Behind the battery of a ball machine, a hatch of 76 by 116 mm opens into the tower; this part shuts it and carries a 120 g relay box on its inner face. From the hatch's centre, with y up, the box has M3 ears at (0, ±35), and its fuse block of 24 by 32 mm must be reachable from outside at (0, −8). A battery plug of 16 by 12 mm passes through at (0, −48). The battery dock bolts on behind with M4 screws at (±50, −32) and (±50, 44), standing off 4 mm, and these screws run on into the tower's frame through 8 mm metal sleeves, which stand on the frame and end 0.5 mm proud of the tower's wall. A pull handle limits the part to 58 mm either side and 64 mm downward. It works outdoors, and 400 are made a year.

The dock's four screws already pass here, so they can hold the panel too, clamped between dock and frame; taking off the dock frees it. That makes it a flat plate, laser-cut from 1.5 mm 5052.

At 114 by 127 mm it overlaps the hatch by 19 mm at the sides, where the screws are, and by 5 and 6 mm at bottom and top. It stays 1 mm inside the handle's limits at the sides and below.

The relay box hangs on two press-in M3 nuts in 4.2 mm holes. Their bodies are 1.5 mm high and disappear in the 4 mm gap behind the dock. The cut-outs for fuse block and plug are each 1 mm larger than what passes through, so fuses can be changed with the battery off and the panel in place. The dock's screws have 4.5 mm holes. Corners are rounded to 5 mm.

The part in OpenSCAD (millimetres):

```openscad
// Rear panel. It shuts the hatch under the dock and carries the relay box, whose fuses look out behind the battery.
//
// The hatch's centre is at (0, 240), y points up, and z runs outward from the inner face.

$fn = 96;

CLEARANCE = 4.5;  // M4
CLINCH = 4.2;  // M3, hole
PANEL_W = 114;
PANEL_Z = [177, 304];
PANEL_T = 1.5;
FUSE_BLOCK = [24, 32];
FUSE_Z = 232;
BACK_SCREW_X = 50;
DOCK_SCREWS_Z = [208, 284];
EAR = 5;
RELAY_SIZE = [60, 56, 32];
RELAY_Z = 240;
RAIL_Z = [198, 292];
PLUG_SIZE = [16, 12];
BACK_SCREWS = [for (z = DOCK_SCREWS_Z, x = [BACK_SCREW_X, -BACK_SCREW_X]) [x, z]];
PLUG_Z = RAIL_Z[0] - 6;
RELAY_SCREWS = [for (s = [1, -1]) [0, RELAY_Z + s * (RELAY_SIZE[0] / 2 + EAR)]];

module rounded_rectangle(size, r) {
    offset(r = r)
        square([size[0] - 2 * r, size[1] - 2 * r], center = true);
}

module panel() {
    linear_extrude(height = PANEL_T)
        difference() {
            translate([0, (PANEL_Z[0] + PANEL_Z[1]) / 2])
                rounded_rectangle([PANEL_W, PANEL_Z[1] - PANEL_Z[0]], 5);
            for (opening = [[PLUG_SIZE, PLUG_Z], [FUSE_BLOCK, FUSE_Z]])
                translate([0, opening[1]])
                    rounded_rectangle(opening[0] + [1, 1], 1);
            for (place = BACK_SCREWS)
                translate(place)
                    circle(d = CLEARANCE);
            for (place = RELAY_SCREWS)
                translate(place)
                    circle(d = CLINCH);
        }
}

panel();
```
